The rear end of a robot's forearm is an open tube. Once the cable has been led through it, the end has to be shut against rain, mud and snagging.

- Tube outside: eight-sided, 54 × 40 mm, corners cut by 9 mm and rounded to 3 mm.
- Tube wall: 1.5 mm; the inside is 51 × 37 mm.
- Inside the tube the first 16 mm from the end are free; then a locating pin crosses the wall.
- The cable lies near the end, so the part should leave it room.
- Loads: knocks from door frames and from handling. It carries nothing.
- The end moves past cables and clothing, so no sharp edge may stand out.
- Service does not need to open it.
- Quantity: 40 a year.

Nothing loads this closure but knocks, and forty a year do not justify a mould. I print it in PA12 from powder and paint it.

A plug follows the inside of the tube with 0.1 mm of clearance a side, room for a film of glue. Powder printing holds only about ±0.3 mm, so the plug, drawn 50.8 mm wide, can come out at 51.1 mm, too big for the 51 mm opening. I therefore try each plug in its tube, sand it until it slides in with room for the glue, and keep the paint off it. It reaches in 12 mm, which leaves 4 mm to the pin. Glue both holds and seals it, since the end is not opened again.

Outside, the cap starts flush with the tube and tapers by 4 mm a side over 8 mm. No step is left to catch on a cable.

It is hollow from the inside, to leave the cable room and to save powder. The plug's wall is 2.5 mm and the end is 3 mm thick. Where the taper meets the hollow about 1.4 mm remains, the thinnest spot.

The part in CadQuery (millimetres):

```python
"""Forearm cap."""

import cadquery as cq

PROFILE_W, PROFILE_H, PROFILE_CHAMFER, PROFILE_WALL = 40, 54, 9, 1.5


def both_sides(half):
    """An outline from its right half."""
    return [*half, *((-x, y) for x, y in reversed(half))]


def octagon(w, h, corner, radius):
    points = both_sides([(w / 2 - corner, -h / 2), (w / 2, corner - h / 2), (w / 2, h / 2 - corner), (w / 2 - corner, h / 2)])
    return cq.Sketch().polygon([*points, points[0]]).vertices().fillet(radius).reset()


def profile_outline(inset=0):
    """The forearm's eight-sided section, its height along X."""
    return octagon(PROFILE_H - 2 * inset, PROFILE_W - 2 * inset, PROFILE_CHAMFER - 0.6 * inset, 3)


cap = (
    cq.Workplane("XY")
    .placeSketch(profile_outline(), profile_outline(4).moved(cq.Location(cq.Vector(0, 0, 8))))
    .loft()
)
plug = cq.Workplane("XY").placeSketch(profile_outline(PROFILE_WALL + 0.1)).extrude(-12)
hollow = (
    cq.Workplane("XY")
    .workplane(offset=5)
    .placeSketch(profile_outline(PROFILE_WALL + 2.6))
    .extrude(-17)
)

result = cap.union(plug).cut(hollow)
```
